Power devices are screwed to a heat sink and soldered to a board beside it. If the two can shift, the solder joints carry the load. This part fixes the board to the sink before soldering.
- Datum: x from the middle of the heat-sink pair, z from bench level, y 0 in the part's middle.
- Sink face at x 21, with an M3 thread at z 44.2.
- Board's upper face at z 23.6, with a hole for an M3 screw from below at x 29.5.
- Insulating pads on the sink leave 12 mm of width free.
- Load: handling of a board of a few hundred grams, held at three such places.
- Near the sink, up to 80 °C.
- Needed: 9,000 a year.

At 9,000 a year a progressive die pays, so the piece is a plain L, pierced, collared, bent and parted from 1.2 mm galvanised strip.

It is 10 mm wide, which seats a 7 mm screw washer and leaves 1 mm on each side to the pads. The upright leg lies on the sink and has a 3.4 mm hole, so the board's height can be trued by 0.2 mm either way before the screw is tightened.

The foot rests on the board and holds the thread for the screw from below. Sheet alone would give 1.2 mm of thread; an extruded collar makes it 2.3 mm and saves a nut between the devices. The collar starts 4 mm from the end of the bend, more than three thicknesses, so bending does not pull it oval.

The part in build123d (millimetres):

```python
"""Board angle."""

from build123d import *

T, R = 1.2, 1.2  # sheet, inside bend radius
HALF = 98
FLOOR = 14
DECK = FLOOR + T
COLLAR = 1.1
CLEAR3 = 3.4
PCB = 1.6
SINK_FACE = 21
DEVICE_Z = 29
ANGLE_W = 10
ANGLE_X = 29.5
LOWER_Z = FLOOR + 8
DOWN = (Align.CENTER, Align.CENTER, Align.MAX)
CUT = Mode.SUBTRACT


def side(s, y, z, x=HALF):
    return Pos(s * x, y, z) * Rot(0, 0, 90 * s) * Rot(90, 0, 0)


def under(x, y, z=FLOOR):
    return Pos(x, y, z) * Rot(180, 0, 0)


def folded(*corners, t=T, r=R):
    """Section of a bent sheet, from the corners of its middle line."""
    with BuildSketch() as section:
        with BuildLine():
            FilletPolyline(*corners, radius=r + t / 2)
        trace(line_width=t)
    return section.sketch


def holes(places, d, depth=T):
    with Locations(*places):
        Cylinder(d / 2, 2 * depth, mode=CUT)


def collars(places, d=3):
    """Extruded and tapped holes, nearly as long as a nut; the collar stands behind the sheet."""
    with Locations(*places):
        Cylinder((d + T) / 2, T + COLLAR, align=DOWN)
    holes(places, d, T + COLLAR)


x, z = SINK_FACE + T / 2, LOWER_Z + PCB + T / 2
with BuildPart() as angle:
    with BuildSketch(Plane.XZ):
        add(folded((x, DECK + DEVICE_Z + ANGLE_W / 2), (x, z), (ANGLE_X + ANGLE_W / 2, z)))
    extrude(amount=ANGLE_W / 2, both=True)
    holes([side(1, 0, DECK + DEVICE_Z, SINK_FACE)], CLEAR3)
    collars([under(ANGLE_X, 0, LOWER_Z + PCB)])

result = angle.part
```
